- Seats a drone's rotor motor on top of its arm, as the upper half of a clamp; 80,000 a year.
- Datum: the arm tube's axis is x, with the motor's axis at x = 0 and z up.
- Tube: carbon, 50 mm outside, 1.5 mm wall, with 8.1 mm holes in its top at x = ±18. It must not be crushed.
- Lower clamp half: meets this one at z = 0. Four M5 screws at (±30, ±31) pass through both into the motor's foot.
- Motor foot: flat, at z = 40, with 5.2 mm locating holes at (0, ±29). Below it the shaft's 18 mm washer and screw head spin on the motor's axis, down to z = 35; the saddle must stay clear of them.
- A plastic guard is held on each side by an M3 screw at x = 0, z = 14.
- Loads: 270 N of lift and 16 N m about the motor's axis, with constant vibration.
- Rain, dust and spray mist.

The tube is smooth and round, so vibration could turn the mount about it or slide it along. Friction alone would need a hard clamp, which carbon tube dislikes. I cast two 8 mm pegs that enter the tube's holes and fix the motor's angle and place. The motor's 16 N m acts across the tube, where the 76 mm long bore takes it. The face stops 0.1 mm short of the tube's centre line, so the two halves meet before the screws can crush it.

Die-cast A380 gives pegs, saddle and screw posts in one shot. The body is 76 mm square and cored from the top, leaving 2 mm walls round the outside and over the tube. Solid corners carry the four M5 screws straight up to the motor's foot. A web on each side gives its M3 guard screw metal to bite in. Both webs stop 19 mm from the motor's axis, and the wall over the tube reaches only z = 27, so the shaft's washer and screw head spin clear. Two 5 mm pegs on top place the motor. Only the two guard holes are drilled and tapped.

CAD program (CadQuery, mm):

```python
"""Motor saddle."""

from math import radians, tan
import cadquery as cq


def both(*spots):
    """Each spot and its twin on the other side of x = 0."""
    return [(s * x, y) for x, y in spots for s in (1, -1)]


PITCH = {3: 0.5, 4: 0.7, 5: 0.8, 6: 1.0, 8: 1.25}
CLEAR = {3: 3.4, 4: 4.5, 5: 5.5, 6: 6.6, 8: 8.5}

DRAFT, PIN_DRAFT = 1.2, 0.6
TUBE_D = 50
MOUNT_W, MOUNT_SPLIT, SADDLE_TOP, MOUNT_WALL = 76, 0.1, 40, 2  # the halves meet before they can crush the tube
TUBE_PEGS, PEG_D, MOTOR_PEGS, MOTOR_PEG_D = both((18, 0)), 8, [(0, 29), (0, -29)], 5
MOUNT_SCREWS = both((30, 31), (30, -31))
GUARD_SCREW_Z = 14


def lean(height, draft=DRAFT):
    return abs(height) * tan(radians(draft))


def rods(spots, d, z0, z1, draft):
    """Rounds of diameter d at z0 drawn out to z1, narrowing by the draft."""
    cone = cq.Solid.makeCone(
        d / 2, d / 2 - lean(z1 - z0, draft), abs(z1 - z0), cq.Vector(0, 0, z0), cq.Vector(0, 0, z1 - z0)
    )
    return cq.Workplane("XY").pushPoints(spots).eachpoint(lambda loc: cone.moved(loc))


def tube(d):
    return cq.Workplane("YZ").circle(d / 2).extrude(50, both=True)


# The back of the saddle, looking down into the casting
BACK = cq.Plane(origin=(0, 0, SADDLE_TOP), xDir=(1, 0, 0), normal=(0, 0, -1))

# Half of the tube clamp
mount = cq.Sketch().rect(MOUNT_W, MOUNT_W).vertices().fillet(8)
saddle = cq.Workplane(BACK).placeSketch(mount).extrude(SADDLE_TOP - MOUNT_SPLIT, taper=DRAFT)

# A room with a screw post left standing in each corner
room = MOUNT_W - 2 * MOUNT_WALL
x0, y0, x1, y1 = room / 2 - 11, room / 2 - 10, room / 2, room / 2
outline = [
    (x0, -y1), (x0, -y0), (x1, -y0), (x1, y0), (x0, y0), (x0, y1),
    (-x0, y1), (-x0, y0), (-x1, y0), (-x1, -y0), (-x0, -y0), (-x0, -y1),
]
cornered = (
    cq.Sketch()
    .polygon([*outline, outline[0]])
    .vertices(cq.selectors.BoxSelector((-x0 - 1, -y0 - 1, -1), (x0 + 1, y0 + 1, 1)))
    .fillet(3.5)
    .reset()
    .vertices(">X or <X or >Y or <Y")
    .fillet(1.8)
)
pocket = cq.Workplane(BACK).placeSketch(cornered).extrude(SADDLE_TOP - 4, taper=2)
pocket = pocket.cut(tube(TUBE_D + 2 * MOUNT_WALL))

# A web across it takes the screws of the guard
spread = lean(SADDLE_TOP, PIN_DRAFT)
foot = cq.Sketch().rect(8 + 2 * spread, 26 + 2 * spread).vertices().fillet(2 + spread)
web = cq.Workplane("XY", origin=(0, 32, 0)).placeSketch(foot).extrude(SADDLE_TOP, taper=PIN_DRAFT)
pocket = pocket.cut(web).cut(web.rotate((0, 0, 0), (0, 0, 1), 180))

saddle = saddle.cut(pocket).cut(tube(TUBE_D))
saddle = saddle.cut(rods(MOUNT_SCREWS, CLEAR[5], SADDLE_TOP, 0, -PIN_DRAFT))

# Pegs for the tube and the motor
saddle = saddle.union(rods(TUBE_PEGS, PEG_D + 0.1, TUBE_D / 2 + 1, TUBE_D / 2 - 2, 3))
saddle = saddle.union(rods(MOTOR_PEGS, MOTOR_PEG_D, SADDLE_TOP, SADDLE_TOP + 3, 5))

# Drilled holes with their points; threads stand at the major diameter
m, length = 3, 8
r = (m - PITCH[m]) / 2
depth = length + 3 * PITCH[m] + 0.3 * m
mount_side = MOUNT_W / 2 - lean(SADDLE_TOP - GUARD_SCREW_Z)
guard_hole = (
    cq.Workplane("XY", origin=(0, mount_side + 0.1, GUARD_SCREW_Z))
    .polyline([(0, 0), (m / 2, 0), (m / 2, -length), (r, -length), (r, 0.6 * r - depth), (0, -depth)])
    .close()
    .revolve(360, (0, 0, 0), (0, 1, 0))
)
saddle = saddle.cut(guard_hole).cut(guard_hole.rotate((0, 0, 0), (0, 0, 1), 180))

result = saddle
```
